- Guides one of four upright rods on which a suction head gives way when it lands on a sack.
- Datum: the top of the frame's lower plate. The plate is 15 mm thick, with a 28 mm bore for this part.
- Rod: 19.76 mm, hard chromed, with a head of 28 mm diameter and 10 mm height on top.
- Another plate lies 105 mm above the datum. The head must be free to rise 25 mm before the rod strikes it.
- At rest the rod's head hangs on this part, with 500 N at worst. Side load is about 100 N.
- A spring, 27 mm outside, presses up on its lower end with up to 83 N.
- Dusty, seldom greased, a stroke every 10 s. 800 a year.

Two jobs meet here, guiding the rod and setting its stroke, and one turned piece can do both. From the 105 mm between the plates I take 25 for the stroke and 10 for the rod's head. So the bush stands 70 mm above its plate, and its top is the lower stop. On that ring, 500 N press with under 2 MPa.

With the 15 mm in the plate, the guided length is 85 mm. The 20 mm bore leaves the rod 0.24 mm of play, and about 0.2 mm in the plate, where the press fit narrows it. That tilts the rod by only 0.15 degrees, and it does not jam when a sack is met off centre. Phosphor bronze runs on chrome with little grease. The lower part is 28.07 mm for a press fit, which also resists the spring; above it a 34 mm collar rests on the plate. Seat and bore are turned in one chucking, so that they run true.

The part in build123d (millimetres):

```python
"""Guide bush."""

from build123d import *

def turned(*profile, at=Plane.XY, blend=0, mode=Mode.ADD):
    """Revolves a profile of (radius, height) about the normal of a face."""
    with BuildSketch(Plane.XZ) as half:
        Polygon(*profile, align=None)
        if blend:
            fillet([v for v in half.vertices() if v.X > 0.01], blend)
    add(at.location * revolve(half.sketch, Axis.Z, mode=Mode.PRIVATE), mode=mode)


FRAME_HIGH = 135
DECK = 15
ROD_D = 20
ROD_HEAD = (28, 10)
STROKE = 25
BUSH_D = 28
BUSH_COLLAR = 34
BUSH_HIGH = FRAME_HIGH - 2 * DECK - STROKE - ROD_HEAD[1]
BUSH_PRESS = 0.07

seat = (BUSH_D + BUSH_PRESS) / 2
with BuildPart() as bush:
    turned((ROD_D / 2, -DECK), (seat - 0.5, -DECK), (seat, 1 - DECK), (seat, 0), (BUSH_COLLAR / 2, 0), (BUSH_COLLAR / 2, BUSH_HIGH), (ROD_D / 2, BUSH_HIGH))

result = bush.part
```
